The belt cover of a robot's elbow has a round opening, through which a key reaches the screws of the belt wheel. Close it with a lid that a technician can take off.

- Opening: 26 mm diameter through 3.2 mm of cover, with the wheel turning 1.1 mm behind it and the heads of the wheel's screws 0.8 mm behind it.
- It lies in the middle of a flat round face of 42 mm diameter.
- Three M2 inserts, 3 mm long, are set flush in that face on a 34 mm circle at 80°, 200° and 320°.
- No load but knocks and wiping.
- No screw head may stand out, as a sterile drape lies over it.
- 5 a year.

A drape catches on anything that stands out, so this is a plain disc with sunk screws. I print it in PA12 and paint it. It covers the full 42 mm face and is 4 mm thick, with a 1.8 mm radius round its outer edge.

The thickness comes from the screws. An M2 head is 2 mm high, and 2 mm of nylon stay under it, so an M2 × 5 reaches 3 mm into the insert, its full length, with the head flush.

A spigot of 25.6 mm centres the disc in the 26 mm opening, with a chamfer to lead it in. It is 1.5 mm deep, which leaves 1.7 mm of the opening and the gap behind it free before the turning screw heads.

CAD program (CadQuery, mm):

```python
"""Elbow cap, drawn in its place on the arm: its axis runs along y through x = 180, z = 0, the cover's face lies at y = 59.5,
and +y points outward. The screws' angles run from x toward z."""

import cadquery as cq

upper_arm = 180
belt_cheek = (31, 59)
screw_seat = belt_cheek[1] + 2.5
screw_length = 5
screw_circle = 34
clearance_d = 2.4
head_d = 3.8 + 0.5  # ISO 4762

under = belt_cheek[1] + 0.5
top = under + 4

# Half section, as (radius, height) about the elbow's axis
cap = (
    cq.Workplane("XY", origin=(upper_arm, 0, 0))
    .polyline([
        (0, under - 1.5),
        (24.6 / 2, under - 1.5),
        (25.6 / 2, under - 1),
        (25.6 / 2, under),
        (42 / 2, under),
        (42 / 2, top),
        (0, top),
    ])
    .close()
    .revolve(360, (0, 0, 0), (0, 1, 0))
    .faces(">Y").edges().fillet(1.8)
)

# Clearance holes of the screws, with counterbores
outside = cq.Workplane("XZ", origin=(upper_arm, top, 0))
cap = (
    cap.copyWorkplane(outside)
    .polarArray(screw_circle / 2, 80, 360, 3)
    .circle(head_d / 2)
    .cutBlind(top - screw_seat)
    .copyWorkplane(outside)
    .polarArray(screw_circle / 2, 80, 360, 3)
    .circle(clearance_d / 2)
    .cutBlind(top - screw_seat + screw_length)
)

result = cap
```
